A shuttle bus's rear axle is held sideways by a rod. The rod pulls on an eye near the foot of a hanger, a 50 mm square tube welded under the right frame rail. Alone, the hanger would bend, so it needs a brace to the left rail.

Heights are from the road, y from the centre plane.
- Hanger: inner face at y = 500, top at 635, rod eye at 300. The brace meets it centred at 410.
- Left rail: inner face at y = −500, upright, from 635 to 735 high.
- Rod load: 7.85 kN, either way.
- The axle's end of the rod rises to 391. Stay above 450 wherever y is below −380.
- Road spray and salt.
- 100 a year.

Taking moments about the hanger's top, the brace carries 7.85 × 335 / 225 = 11.7 kN across the vehicle, in both push and pull. That calls for a closed section that cannot buckle.

I take 40 × 40 × 3 box in S355, sawn to length, welded in and painted. It rises at 15°, so over the 1,000 mm gap it climbs 268 mm and lands centred at 678, well inside the rail's face. Its slope also keeps it clear of the rising rod.

Along the slope the force is 12.1 kN, about 29 MPa. At its length of 1,035 mm the tube's Euler load is about 180 kN, so size is no worry. Both ends are mitred by the same 15°, which makes them parallel and lets them sit flat on the two upright faces for an all-round weld.

CAD program (OpenSCAD, mm):

```openscad
// Panhard stay, drawn in its own frame: z runs up the tube from the centre of its hanger end, x points to its upper side.

$fn = 96;

BEAM = [50, 100, 4];
STAY = [40, 40, 3];
RAIL_Y = 525;
PANHARD_STAY_RISE = 15;

length = (2 * RAIL_Y - BEAM[0]) / cos(PANHARD_STAY_RISE);

module rounded_rectangle(w, h, r) {
    offset(r = r)
        square([w - 2 * r, h - 2 * r], center = true);
}

// [w, h, wall] a box section
module section_of(sizes) {
    w = sizes[0];
    h = sizes[1];
    wall = sizes[2];
    difference() {
        rounded_rectangle(w, h, 2 * wall);
        rounded_rectangle(w - 2 * wall, h - 2 * wall, wall);
    }
}

// Both ends are mitred parallel, so the tube is sheared along z.
multmatrix([
    [1, 0, 0, 0],
    [0, 1, 0, 0],
    [tan(PANHARD_STAY_RISE), 0, 1, 0],
    [0, 0, 0, 1]
])
    linear_extrude(height = length)
        section_of(STAY);
```
